A robot's controller slides into its base from behind as one unit. Design its frame.

Measure sideways from the base's centre plane, upward from the table. Three M4 lugs face the rear: at 36 and 58 mm across, 22 high, and at 47 across, 203 high. The frame must settle 1 mm either way sideways before they are tightened. Two boards, 1.6 mm thick, stand on 5 mm spacers with M3 x 10 screws and 0.4 mm lock washers: control, 150 x 130 mm (holes 140 x 120), and power, 160 x 120 (holes 150 x 110). The supply unit, about 2 kg, has a lip in the plane of the lugs with four M4 threads, 62 across, at heights of 43, 89, 135 and 181. It reaches inward to 31.6 mm. Two wedge locks pass from 67.6 mm outward, 20 to 27 and 194 to 201 high. Mains leads come in from the rear and are clamped with one M3 screw. 1,500 a year, dry.

Two boards and a supply want two directions of face, so the frame is one angle: an upright web along the base, with a board on each side, and a flange across it for the lugs and the supply.

The web lies 10 to 14 mm from the centre plane. Beside the supply that leaves 31.6 - 20.6 = 11 mm for the parts on the power board. It is 4 mm aluminium sheet: the M3 x 10 screws have 3 mm left for thread, so they stay inside it.

Three ears reach the lugs. Their holes are slots with 2 mm of travel, which gives the 1 mm each way. A notch in the upper outer corner lets the upper wedge lock pass; the lower one passes 1 mm below the flange and 2.6 mm outside the ear. The mains leads go through a window of 18 x 42 mm with round corners, and the tapped hole for their clamp is beside it. A rubber edging strip must line the window before the leads go through, or the cut edge can chafe them. One laser-cut blank, one bend and tapped holes need no special tool. The clamp's hole starts 3 mm from the bend, which would pull it out of round, so it is drilled and tapped after bending.

CAD program (OpenSCAD, mm):

```openscad
// Controller plate. x runs to the rear, with the lugs' plane at 140; y is sideways from the centre plane, z up from the table.

$fn = 96;
eps = 0.01;

BASE_WALL = 10;
BASE_R = 92;
CLEAR_4 = 4.5;
CONTROL_HOLES = [140, 120];
CONTROL_AT = [58, 105];
POWER_HOLES = [150, 110];
POWER_AT = [45, 136];
WEB_Y = 10;
WEB_FRONT = -56;
WEB_LOW = 28;
WEB_HIGH = 196;
WEB_THICK = 4;
CHASSIS_X = 140;
CHASSIS_EDGE = 72;
CHASSIS_EARS = [[36, 22], [58, 22], [47, 203]];
EAR_TRAVEL = 2;
WALL_GAP = 2.4;
MAINS_WINDOW = [18, 42, 6];
MAINS_WINDOW_AT = [42, 71];
MAINS_CLAMP_AT = [22.5, 46];
HEAT_HIGH = 201;
HEAT_SCREWS = [for (z = [43, 89, 135, 181]) [62, z]];
WEDGE_LOCK = [120, 8, 7];
WEDGE_NOTCH = 10;

WEDGE_Y = BASE_R - BASE_WALL - WALL_GAP - WEB_THICK - WEDGE_LOCK[1];

function corners_of(size, at) =
    [for (u = [-1, 1], v = [-1, 1]) at + [u * size[0], v * size[1]] / 2];

// Drawn in y and z, extruded towards +x.
module on_x(x) {
    translate([x, 0, 0]) rotate([90, 0, 90]) children();
}

// Drawn in x and z, extruded towards -y.
module on_y(y) {
    translate([0, y, 0]) rotate([90, 0, 0]) children();
}

module rounded_rectangle(long, wide, r) {
    offset(r = r) square([long - 2 * r, wide - 2 * r], center = true);
}

module slot(travel, d) {
    hull()
        for (side = [-1, 1])
            translate([side * travel / 2, 0]) circle(d = d);
}

// A strip with a square bend, of one thickness inside.
module chassis_profile() {
    bend = [CHASSIS_X - WEB_THICK, WEB_Y + 2 * WEB_THICK];

    translate([WEB_FRONT, WEB_Y])
        square([bend[0] - WEB_FRONT, WEB_THICK]);
    translate([CHASSIS_X, bend[1]])
        square([WEB_THICK, CHASSIS_EDGE - bend[1]]);
    translate(bend)
        intersection() {
            difference() {
                circle(r = 2 * WEB_THICK);
                circle(r = WEB_THICK);
            }
            translate([0, -3 * WEB_THICK]) square(3 * WEB_THICK);
        }
}

// Plain holes, and threads at their major diameter.
module through(d, spots, deep = 5) {
    for (p = spots)
        translate([p[0], p[1], -deep]) cylinder(d = d, h = 2 * deep);
}

difference() {
    union() {
        translate([0, 0, WEB_LOW])
            linear_extrude(WEB_HIGH - WEB_LOW) chassis_profile();
        on_x(CHASSIS_X)
            linear_extrude(WEB_THICK)
                for (ear = CHASSIS_EARS)
                    translate([ear[0], ear[1] + (ear[1] < 100 ? 5 : -5)])
                        rounded_rectangle(14, 23, 4);
    }

    on_x(CHASSIS_X - eps)
        linear_extrude(WEB_THICK + 2 * eps) {
            translate(MAINS_WINDOW_AT)
                rounded_rectangle(MAINS_WINDOW[0], MAINS_WINDOW[1], MAINS_WINDOW[2]);
            // lets the upper wedge lock pass
            translate([CHASSIS_EDGE, HEAT_HIGH])
                rounded_rectangle(2 * (CHASSIS_EDGE - WEDGE_Y + 1), 2 * WEDGE_NOTCH, 2);
            for (ear = CHASSIS_EARS)
                translate(ear) slot(EAR_TRAVEL, CLEAR_4);
        }

    on_x(CHASSIS_X) {
        through(CLEAR_4, HEAT_SCREWS);
        through(3, [MAINS_CLAMP_AT]);
    }
    on_y(WEB_Y) through(3, corners_of(CONTROL_HOLES, CONTROL_AT));
    on_y(WEB_Y + WEB_THICK) through(3, corners_of(POWER_HOLES, POWER_AT));
}
```
